- Catches the drop lock of a basket that rolls onto a turntable, and holds the basket there while it turns.
- Datum: top of the turntable's tracks, at the turntable's axis.
- It is fixed to a bar whose outer face is 305 mm from the axis and which spans 8 to 48 mm below the datum.
- The lock's blade is 6 mm thick along the travel and 32 mm wide across it. At rest its centre is 555.5 mm from the axis and its lower edge 14 mm below the datum.
- The blade arrives from outside, sliding inward, and must lift and drop by itself.
- The basket's lugs pass 10 mm above the datum. Fixed nozzles lie 21 mm below the bar.
- Load: a 200 N pull along the travel.
- Hot detergent and chips.
- 60 a year.

A flat arm of 6 mm 304 plate, standing on edge, does this in one laser-cut piece. It is 40 mm high where it meets the bar, the bar's full height, so the weld is as long as it can be. The 200 N pull runs along the arm and hardly loads it.

The notch lies 250.5 mm out from the bar, under the blade's resting place. It is 12 mm wide for the 6 mm blade, so the lock still drops if chips or dirt are in the way, at the price of 3 mm of play each way. At 18 mm deep it leaves 4 mm under the blade.

Outside the notch a ramp rises 22 mm over 40 mm. It starts below the blade's edge, so the arriving blade climbs it unaided. The top stays level with the tracks, 10 mm under the lugs, and nothing hangs lower than the bar. Corners are rounded to 1.5 mm.

The part in FreeCAD (millimetres):

```python
"""Table keeper.

The origin is the middle of the notch's mouth: level with the top of the tracks, 555.5 mm out from the turntable's axis.
x points outward along the travel, y up.
"""

import FreeCAD as App
import Part
from FreeCAD import Vector

PLATE = 6
BAR = 10
TUBE = 30
PLAY = 0.5
RAIL_Z = 675
TABLE_Z = 627
TABLE_BAR = 40
TABLE_HALF = 300
TABLE_TOP = TABLE_Z + TABLE_BAR
ROD, ROD_PITCH = 12, 90
LOCK_LUG_Y = -6 * ROD_PITCH - ROD / 2
LOCK_R = PLATE * 1.5 + PLAY - LOCK_LUG_Y


def plate(t, outline, radius):
    """A flat piece: its outline anticlockwise, rounded by radius."""
    points = [Vector(x, y, 0) for x, y in outline]
    solid = Part.Face(Part.makePolygon(points + points[:1])).extrude(Vector(0, 0, t))
    upright = [e for e in solid.Edges if e.BoundBox.ZLength > t / 2]
    return solid.makeFillet(radius, upright)


reach = LOCK_R - TABLE_HALF - BAR / 2
low = TABLE_Z - RAIL_Z

result = plate(PLATE, [(-reach, low), (TUBE, low), (55, -30), (55, -22), (15, 0), (PLATE, 0), (PLATE, -18), (-PLATE, -18), (-PLATE, 0),
                     (-20, 0), (-28, TABLE_TOP - RAIL_Z), (-reach, TABLE_TOP - RAIL_Z)], radius=1.5)
Part.show(result)
```
